Upper half of a hand-held workshop tester's housing, 10,000 a year. In mm, x runs from the nose, y from the middle, z from the bench.

- Base: its rim, 66 wide at most, climbs from z 14.6 at x 10 to 27.5 at x 120; its lip is 1.3 thick, 2 high. Case screws: M2.5 at x 9.2, M3 at x 117.5.
- Main board: top z 40; screws at x 45, 98.4, 138, y ±24; 8 mm hole at x 117.5 for the M3 screw's boss.
- Window and strip: 76.9×53.4×1.2 from x 17.4, flush.
- Screen bezel: 53.2×40.9 at x 47.3.
- Screen: 60.3×42.8×2.2, on the main board from x 14.8.
- Keys: 10.2×46.4 at x 85.
- Keypad: mat 36×45×1 at x 117.5, with a 7.8 mm hole in its middle for the same boss; eight keys 6.5×8.5, pitch 11.5×15.
- Cover: slides back 40 from x 95.3 on lips at y ±28.2, z 34.8 to 36.45. Detent screw x 138.5; stop screws x 144, y ±7.5.
- Port panel: 1.5 thick, rear face x 156.5.

A hand presses the cover with 50 N.

So many parts locate here that I want all their seats from one tool. At 10,000 a year a mould pays, and PC-ABS is tough enough for a tool carried round a workshop. Most walls are 2 mm.

At the seam the skirt thins to 1.2 mm outside the base's lip, with 0.15 mm of play. Five ribs on each flank reach down behind the lip, so that lip and skirt cannot bow apart.

Behind x 95.3 the outside steps down to a deck at z 45.2. The shoulders beside it, at z 34.7, take the cover's 50 N. Each flank of the deck has a groove 1.8 mm high for the cover's lips, which leaves 1 mm of wall behind it. The groove's roof rises 0.5 mm at the rear, where the cover is slid on.

A frame of ribs round the keypad stops 0.85 mm above the board. Tightening the board therefore squeezes the 1 mm mat by 0.15 mm and holds it without screws of its own. The two case screws run in brass inserts.

The model, in CadQuery:

```python
"""Upper shell."""

import math
import cadquery as cq

SIDES = (1, -1)
FAR = 200  # past every face
DRAFT, RIB_DRAFT = 1, 0.5
BLEND_R, ROOT_R = 0.6, 0.4  # inside corners of walls, and of ribs and bosses
GAP = 0.1  # on each side of what a moulding locates
GATE_SINK, GATE_DRAFT = 0.5, 10  # a pocket that gives a gate's stub room
SQUEEZE = 0.15  # of the keypad's mat
LENGTH, WIDTH, TOP, WALL = 160, 65.8, 48.6, 2
WIDEST_X, WIDEST_Z, SIDE_RADIUS, SIDE_LEAN, REAR_LEAN = 135, 29, 1750, 4, 1
FACET_Y, FACET_Z, FACET_SWEEP, FACET_LEAN = 12.5, 12, 24, 11
BROW_X, CREST_X, CREST_R, TOP_SLOPE = 12, 93, 40, 1.7
CORNER_R, EDGE_R = 4.5, 1.2
SKIRT = [(-10, 8), (10, 14.6), (40, 20.4), (80, 25.2), (120, 27.5), (170, 29.4)]  # x, z of the seam between shell and base
SKIRT_T, LIP_X, LIP_T, LIP_H, LIP_PLAY = 1.2, (12, 152.5), 1.3, 2, 0.15  # the stepped joint at that seam
KEEPER_X, KEEPER_PITCH, KEEPER_COUNT, KEEPER_T = 28, 29, 5, 1.25  # ribs that reach down behind the base's lip
NOTCH_HALF = 9.4
NOTCH_Z = 14
NOTCH_RIM = 1.2
JAMB_Y, PANEL_RIB_T = 31.4, 1.6
CASE_SCREW_D = (2.5, 3)
INSERT_L = 4
INSERT_WALL = 0.5
CASE_BOSS_WALL = 1.5
WINDOW_X, WINDOW_HALVES, WINDOW_R = (17.4, 94.3), (23.9, 26, 26.7), (3, 0.6)  # half widths at front, middle and rear
WINDOW_T, MASK_T, DECK_T, STRIP_W = 1, 0.2, 1.8, 2.7
STRIP_GATE_AT, STRIP_GATE_POCKET = (WINDOW_X[1] - STRIP_W / 2, 0), 2
SCREEN_X, SCREEN_L, SCREEN_W = 47.3, 49, 36.7
BEZEL_W = 2.1
LCD_HALF = 21.4
LCD_RIBS_X = (34, 68)
LCD_RIB = (6, 1.5)
KEY_X = 85
KEY_L = 10.2
KEY_RISE = 2
KEY_CROWN = 1
KEY_PLAY = 0.2
KEY_ROW_HALF, KEY_END_R, KEY_EDGE_R = 23.2, 1.8, 0.8
DIVIDER_Y, DIVIDER_T = 10.6, 1.1
KEY_FLANGE_Z = (43.9, 44.9)
COVER_X = 95.3
COVER_Z = 34.7
COVER_LIP_X = 157.8
KEY_DECK_HALF, KEY_DECK_Z, SHOULDER_T = 29, 45.2, 1.4
RAIL_Y = 28.2
RAIL_H = 1.5
RAIL_PLAY = 0.1
RAIL_LEAD_IN = (2, 0.5)
STOP_SCREWS = [(144, side * 7.5) for side in SIDES]
STOP_SCREW = (1.7, 5)
STOP_H = 1
DETENT_X = 150
DETENT_W = 9
DETENT_SINK = 0.7
DETENT_SCREW_X, DETENT_SEAT_X = 138.5, (136, 153.8)
PAD_X, PAD_PITCH, PAD_SIZE, PAD_T, PAD_R, PAD_RIB_T = 117.5, (11.5, 15), (36, 45), 1, 3, 1.3
PAD_KEY = (6.5, 8.5)
PAD_KEY_R = 1.5
PAD_KEY_PLAY = 0.3
BAY_ROOF = 27.8
BAY_WALL = 1.6
FRONT_STEP_X = 5.7
FRONT_STEP_Z = 19
BASE_RIB_T = 1.5
FRONT_SCREW_X = 9.2
REAR_SCREW_X = 117.5
PORT_X = 156.5
PORT_T = 1.5
PORT_HALF = 26
PORT_SEAM_Z = (27.3, 24.1)
MAIN_BOARD_Z = 38.8
MAIN_BOARD_T = 1.2
MAIN_SCREWS = [(x, side * 24) for x in (45, 98.4, 138) for side in SIDES]
BOSS_D = 3.8
PILOT_D = 1.35
DECK_CEILING, WINDOW_SINK = KEY_DECK_Z - WALL, WINDOW_T + MASK_T
RIM_W = SKIRT_T + LIP_PLAY + LIP_T
RAIL_ROOF = COVER_Z + RAIL_H + 3 * RAIL_PLAY
REAR_BOSS_Z, STOP_SEAT_Z = BAY_ROOF + 3, KEY_DECK_Z + STOP_H - STOP_SCREW[1]
BOARD_TOP = MAIN_BOARD_Z + MAIN_BOARD_T
SIDE_KEY_W = KEY_ROW_HALF - DIVIDER_Y - DIVIDER_T / 2 - KEY_PLAY
START_KEY_W = 2 * (DIVIDER_Y - KEY_PLAY) - DIVIDER_T
KEYS_Y = (KEY_ROW_HALF - SIDE_KEY_W / 2, 0, SIDE_KEY_W / 2 - KEY_ROW_HALF)
PAD_KEYS = [(i * PAD_PITCH[0], j * PAD_PITCH[1]) for i in (-1, 0, 1) for j in (-1, 0, 1) if i or j]
# the sloping top that carries the window
FACE = cq.Location((CREST_X, 0, TOP)) * cq.Location((0, 0, 0), (0, 1, 0), -TOP_SLOPE) * cq.Location((-CREST_X, 0, 0))


def tan(degrees):
    return math.tan(math.radians(degrees))


def polygon(points):
    """A sketch through points (u, v), or (u, v, corner radius)."""
    sketch = cq.Sketch().polygon([p[:2] for p in [*points, points[0]]])
    for u, v, radius in (p for p in points if len(p) > 2 and p[2]):
        sketch = sketch.vertices(cq.selectors.NearestToPointSelector((u, v, 0))).fillet(radius).reset()
    return sketch


def span(middle, size):
    return (middle - size / 2, middle + size / 2)


def both(half):
    return (-half, half)


def block(x, y, z, r=0, draft=0, edge=0):
    """A block from z[0] to z[1]; it narrows by the draft on its way, and its far end has edges of radius edge."""
    height = abs(z[1] - z[0])
    if draft < 0:  # drawn from its wide end
        grow = height * tan(-draft)
        return block((min(x) - grow, max(x) + grow), (min(y) - grow, max(y) + grow), z[::-1], draft=-draft)
    way = 1 if z[1] > z[0] else -1
    outline = cq.Sketch().rect(abs(x[1] - x[0]), abs(y[1] - y[0]))
    if r:
        outline = outline.vertices().fillet(r).reset()
    plane = cq.Plane((sum(x) / 2, sum(y) / 2, z[0]), (1, 0, 0), (0, 0, way))
    body = cq.Workplane(plane).placeSketch(outline).extrude(height, taper=draft)
    if edge:
        body = body.faces(">Z" if way > 0 else "<Z").edges().fillet(edge)
    return body


def run_x(points, x):
    """An outline (y, z), extruded from x[0] to x[1]."""
    return cq.Workplane("YZ", origin=(min(x), 0, 0)).placeSketch(polygon(points)).extrude(abs(x[1] - x[0]))


def run_y(points, y):
    """An outline (x, z), extruded from y[0] to y[1]."""
    return cq.Workplane("XZ", origin=(0, max(y), 0)).placeSketch(polygon(points)).extrude(abs(y[1] - y[0]))


def posts(places, d, z, draft=0):
    """Round bosses or holes at places (x, y), of diameter d at z[0]."""
    height, way = abs(z[1] - z[0]), cq.Vector(0, 0, 1 if z[1] > z[0] else -1)
    if draft:
        post = cq.Solid.makeCone(d / 2, d / 2 - height * tan(draft), height, cq.Vector(0, 0, 0), way)
    else:
        post = cq.Solid.makeCylinder(d / 2, height, cq.Vector(0, 0, 0), way)
    return cq.Workplane("XY", origin=(0, 0, z[0])).pushPoints(places).eachpoint(lambda loc: post.moved(loc), True)


def face_at(part, point):
    spot = cq.Vertex.makeVertex(*point)
    return min(part.faces("%PLANE").vals(), key=lambda face: face.distance(spot))


def roots(part, point):
    """The edges round all that stands free on the face at a point."""
    return [edge for wire in face_at(part, point).innerWires() for edge in wire.Edges()]


def half_width(x, z):
    return WIDTH / 2 - (x - WIDEST_X) ** 2 / (2 * SIDE_RADIUS) - (z - WIDEST_Z) * tan(SIDE_LEAN)


def top_z(x):
    return TOP - max(CREST_X - x, 0) * tan(TOP_SLOPE)


def shell_form(inset=0):
    """Shell and cover as one solid, carried down to the floor; with an inset, the room inside them."""
    drop = WINDOW_SINK + DECK_T if inset else 0
    chin = NOTCH_Z + NOTCH_RIM + 1
    rake = BROW_X / (top_z(BROW_X) - chin)
    nose = inset * math.hypot(1, rake)
    brow = BROW_X + nose - drop * rake
    form = run_y([(-10, 50), (-10, 0), *[(LENGTH - inset - (z - WIDEST_Z) * tan(REAR_LEAN), z) for z in (0, 50)]], both(40))
    for side in SIDES:  # a bowed flank and a swept facet
        flank = cq.Solid.makeCone(
            SIDE_RADIUS + 30 * tan(SIDE_LEAN),
            SIDE_RADIUS - 30 * tan(SIDE_LEAN),
            60,
            cq.Vector(WIDEST_X, side * (WIDTH / 2 - inset - SIDE_RADIUS), WIDEST_Z - 30),
            cq.Vector(0, 0, 1),
        )
        facet = cq.Plane(origin=(0, side * FACET_Y, FACET_Z), normal=(1, -side * tan(FACET_SWEEP), -tan(FACET_LEAN)))
        behind = cq.Workplane(facet).workplane(offset=inset).rect(2 * FAR, 2 * FAR).extrude(2 * FAR)
        form = form.intersect(flank).intersect(behind)
    for x, radius in ((BROW_X, CORNER_R - inset), (LENGTH, BLEND_R + 0.2 if inset else EDGE_R + 0.2)):
        form = form.edges().filter(lambda e: abs(e.Center().x - x) < 8 and e.BoundingBox().zlen > 40).fillet(radius)
    form = form.intersect(
        run_y([(nose, -1), (nose, chin), (brow, top_z(brow) - drop), (CREST_X, TOP - drop, CREST_R), (FAR, TOP - drop), (FAR, -1)], both(FAR))
    )
    return (
        form.edges()
        .filter(lambda e: e.BoundingBox().zmin > top_z(0) - drop)
        .filter(lambda e: abs(e.Center().y) > 1 or abs(e.Center().x - CREST_X) > 2)
        .fillet(BLEND_R if inset else EDGE_R)
    )


def under_skirt(rise=0):
    return (
        cq.Workplane("XZ", origin=(0, WIDTH, 0))
        .spline([(x, z + rise) for x, z in SKIRT])
        .lineTo(SKIRT[-1][0], -5)
        .lineTo(SKIRT[0][0], -5)
        .close()
        .extrude(2 * WIDTH)
    )


def skirt_z(x):
    upright = cq.Edge.makeLine(cq.Vector(x, 0, 0), cq.Vector(x, 0, TOP))
    return max(vertex.Z for vertex in upright.intersect(under_skirt().val()).Vertices())


def window_recess():
    """The recess for window and strip, under the sloping top."""
    front, middle, rear = zip((WINDOW_X[0], sum(WINDOW_X) / 2, WINDOW_X[1]), WINDOW_HALVES)
    outline = (
        cq.Sketch()
        .arc(front, middle, rear)
        .segment((rear[0], -rear[1]))
        .arc((rear[0], -rear[1]), (middle[0], -middle[1]), (front[0], -front[1]))
        .close()
        .assemble()
        .vertices("<X")
        .fillet(WINDOW_R[0])
        .reset()
        .vertices(">X")
        .fillet(WINDOW_R[1])
        .reset()
    )
    floor = outline.faces().val().moved(FACE * cq.Location((0, 0, -WINDOW_SINK)))
    return cq.Workplane(obj=cq.Solid.extrudeLinear(floor, cq.Vector(0, 0, 3)))


def key_divider(y, z):
    """A divider, crowned like the keys, from z up."""
    (front, rear), crest = span(KEY_X, KEY_L), top_z(KEY_X) + KEY_RISE
    crown = (
        cq.Sketch()
        .arc((front + 0.1, crest - KEY_CROWN), (KEY_X, crest), (rear - 0.1, crest - KEY_CROWN))
        .segment((rear, z))
        .segment((front, z))
        .close()
        .assemble()
        .vertices(">Y")
        .fillet(KEY_EDGE_R)
        .reset()
    )
    return cq.Workplane("XZ", origin=(0, y + DIVIDER_T / 2, 0)).placeSketch(crown).extrude(DIVIDER_T)


def shell_room():
    """The inside of the upper shell, which steps in under the key deck"""
    step, ledge = COVER_X - WALL, COVER_Z - SHOULDER_T
    room = shell_form(WALL).cut(block((step, FAR), both(FAR), (ledge, TOP), draft=-RIB_DRAFT))
    room = room.edges(cq.selectors.NearestToPointSelector((step, 0, ledge))).fillet(WALL)
    room = room.newObject([e for e in face_at(room, (PAD_X, 0, ledge)).Edges() if abs(e.Center().y) > 1]).fillet(ROOT_R)
    return room.union(
        block((step - 3, PORT_X + 1), both(KEY_DECK_HALF - WALL + GAP), (ledge - 1, DECK_CEILING), draft=RIB_DRAFT, edge=BLEND_R)
    )


def skirt_rebate():
    """The step inside each skirt that takes the base's lip"""
    return (
        shell_form(SKIRT_T)
        .intersect(under_skirt(LIP_H + LIP_PLAY))
        .intersect(block((LIP_X[0] - LIP_PLAY, LIP_X[1] + LIP_PLAY), both(FAR), (0, TOP)))
    )


def keeper_ribs(x):
    """They stiffen the flanks, and each ends in a finger behind the base's lip"""
    seam, root = skirt_z(x), top_z(x) - WINDOW_SINK - 1 if x < COVER_X else COVER_Z - 1
    finger = half_width(x, seam) - RIM_W - LIP_PLAY
    profile = [(0, seam), (finger - 0.3, seam), (finger, seam + 1), (finger, seam + LIP_H + 0.6, ROOT_R),
               *[(half_width(x, z) - WALL / 2, z) for z in (seam + LIP_H + 0.6, root)], (0, root)]
    return (
        block(span(x, KEEPER_T), (finger - KEEPER_T, WIDTH), (seam + 0.4, root), draft=-RIB_DRAFT)
        .intersect(run_x(profile, span(x, 2 * KEEPER_T)))
        .mirror("XZ", union=True)
    )


def add_case_boss(body, x, d, foot, root):
    """A cored boss for the brass insert of a case screw; a rib ties the front one to the nose"""
    bore = d + 2 * INSERT_WALL
    boss = posts([(x, 0)], bore + 2 * CASE_BOSS_WALL, (root, foot), RIB_DRAFT)
    if x < BROW_X:
        boss = boss.union(block((WALL, x), span(0, BASE_RIB_T), (root, foot + 0.5), draft=RIB_DRAFT))
    core = posts([(x, 0)], bore - 0.04, (foot, foot + INSERT_L)).union(
        posts([(x, 0)], bore - 0.1, (foot + INSERT_L, root), RIB_DRAFT)
    )
    return body.union(boss.intersect(shell_form(SKIRT_T))).cut(core.intersect(shell_form(SKIRT_T + LIP_PLAY)))


under_window, mat = top_z(KEY_X) - WINDOW_SINK - DECK_T, BOARD_TOP + PAD_T - SQUEEZE
shell = shell_form()

# Key deck under the cover; its rail grooves have a lead-in
shell = shell.cut(block((COVER_X, FAR), both(FAR), (COVER_Z, TOP + 1), draft=-RIB_DRAFT))
shell = shell.union(
    block((COVER_X - 1, COVER_LIP_X - GAP), both(KEY_DECK_HALF + GAP), (COVER_Z, KEY_DECK_Z), r=0.8, draft=RIB_DRAFT, edge=BLEND_R)
)
for side in SIDES:
    root, (run, rise) = RAIL_Y - RAIL_PLAY, RAIL_LEAD_IN
    groove = [(root, COVER_Z), (root + 6, COVER_Z - 6 * tan(RIB_DRAFT)), (root + 6, RAIL_ROOF), (root, RAIL_ROOF)]
    shell = shell.cut(run_x([(side * y, z) for y, z in groove], (COVER_X, FAR)))
    lead_in = [(COVER_LIP_X - run, RAIL_ROOF), (COVER_LIP_X, RAIL_ROOF), (COVER_LIP_X, RAIL_ROOF + rise)]
    shell = shell.cut(run_y(lead_in, (side * root, side * WIDTH)))
shell = shell.cut(shell_room())

# Ribs that clamp the keypad's mat and locate the screen
pad_rib, pad_room = [
    block(span(PAD_X, PAD_SIZE[0] - 2 * inset), span(0, PAD_SIZE[1] - 2 * inset), z, r=PAD_R - inset, draft=DRAFT)
    for inset, z in ((0.2, (DECK_CEILING, mat)), (0.2 + PAD_RIB_T, (mat, DECK_CEILING)))
]
shell = shell.union(pad_rib).cut(pad_room)
for side in SIDES:
    for x in LCD_RIBS_X:
        shell = shell.union(
            block(span(x, LCD_RIB[0]), span(side * (LCD_HALF + GAP + LCD_RIB[1] / 2), LCD_RIB[1]), (top_z(x) - 2.5, BOARD_TOP), r=BLEND_R, draft=DRAFT)
        )

# Bosses for the cover's stops, the main board, the two case screws and the detent
shell = shell.union(posts(STOP_SCREWS, BOSS_D + GAP, (DECK_CEILING, STOP_SEAT_Z), DRAFT))
shell = shell.union(posts(MAIN_SCREWS, BOSS_D + GAP, (KEY_DECK_Z - 0.5, BOARD_TOP), DRAFT))
shell = add_case_boss(shell, REAR_SCREW_X, CASE_SCREW_D[1], REAR_BOSS_Z, DECK_CEILING + 0.5)
for point in ((KEY_X, 0, under_window), (DETENT_X, 0, DECK_CEILING)):
    shell = shell.newObject(roots(shell, point)).fillet(ROOT_R)
shell = shell.newObject(face_at(shell, (PAD_X, PAD_PITCH[1], DECK_CEILING)).Edges()).fillet(ROOT_R)
shell = add_case_boss(shell, FRONT_SCREW_X, CASE_SCREW_D[0], FRONT_STEP_Z + BAY_WALL, DECK_CEILING - 1)
shell = shell.union(posts([(DETENT_SCREW_X, 0)], BOSS_D, (DECK_CEILING, BOARD_TOP + 2 * GAP), DRAFT))
shell = shell.cut(posts(MAIN_SCREWS, PILOT_D, (BOARD_TOP, DECK_CEILING + 1)))

# Jambs and slots for the port panel
for side in SIDES:
    shell = shell.union(
        block((PORT_X + GAP, LENGTH - 1), (side * (PORT_HALF - 2 * GAP), side * JAMB_Y), (COVER_Z - 1, PORT_SEAM_Z[1]), draft=RIB_DRAFT)
    )
    for x in ((PORT_X - PORT_T - GAP - PANEL_RIB_T, PORT_X - PORT_T - GAP), (PORT_X, COVER_LIP_X - 0.25)):
        shell = shell.union(
            block(x, (side * (PORT_HALF - 1), side * (RAIL_Y - 0.4)), (DECK_CEILING + 0.5, COVER_Z - SHOULDER_T), draft=RIB_DRAFT)
        )
shell = shell.cut(under_skirt()).cut(skirt_rebate())
for k in range(KEEPER_COUNT):
    shell = shell.union(keeper_ribs(KEEPER_X + k * KEEPER_PITCH))
port = [(PORT_HALF + GAP, PORT_SEAM_Z[1]), (PORT_HALF - GAP, TOP - 1), (GAP - PORT_HALF, TOP - 1), (-PORT_HALF - GAP, PORT_SEAM_Z[1])]
shell = shell.cut(run_x(port, (PORT_X, FAR)))
shell = shell.cut(block((PORT_X - PORT_T, FAR), both(PORT_HALF - GAP), (DECK_CEILING - 1, FAR)))  # the panel's top edge bears on the deck
shell = shell.cut(
    block((-1, FRONT_STEP_X), both(NOTCH_HALF + NOTCH_RIM + GAP), (0, NOTCH_Z + NOTCH_RIM + GAP)).edges("|X").fillet(1)
)

# Window recess, screen opening and key row
opening = 2 * (BEZEL_W + LIP_PLAY)
shell = shell.cut(window_recess())
shell = shell.cut(
    posts([STRIP_GATE_AT], STRIP_GATE_POCKET, (TOP - WINDOW_T, TOP - WINDOW_SINK - GATE_SINK - GAP), GATE_DRAFT)
)  # for the strip's gate
shell = shell.cut(block(span(SCREEN_X, SCREEN_L + opening), span(0, SCREEN_W + opening), (BOARD_TOP, TOP), r=1, draft=DRAFT))
for y, width in zip(KEYS_Y, (SIDE_KEY_W, START_KEY_W, SIDE_KEY_W)):
    key = block(span(KEY_X, KEY_L + 2 * KEY_PLAY), span(y, width + 2 * KEY_PLAY), (KEY_FLANGE_Z[0], FAR))
    if y:  # the row's ends are round
        key = key.edges("|Z").edges(">Y" if y > 0 else "<Y").fillet(KEY_END_R + KEY_PLAY)
    shell = shell.cut(key)
for side in SIDES:
    shell = shell.union(key_divider(side * DIVIDER_Y, top_z(KEY_X) - 2))

# Holes of the hidden keys and the detent's seat
shell = shell.cut(
    cq.Workplane("XY", origin=(PAD_X, 0, DECK_CEILING))
    .pushPoints(PAD_KEYS)
    .rect(*[size + 2 * PAD_KEY_PLAY for size in PAD_KEY])
    .extrude(WALL)
    .edges("|Z")
    .fillet(PAD_KEY_R + PAD_KEY_PLAY)
)
shell = shell.cut(block(DETENT_SEAT_X, span(0, DETENT_W + 4 * GAP), (KEY_DECK_Z - DETENT_SINK, FAR), r=BLEND_R))
shell = shell.cut(posts([(DETENT_SCREW_X, 0), *STOP_SCREWS], PILOT_D, (BOARD_TOP, KEY_DECK_Z)))

result = shell
```
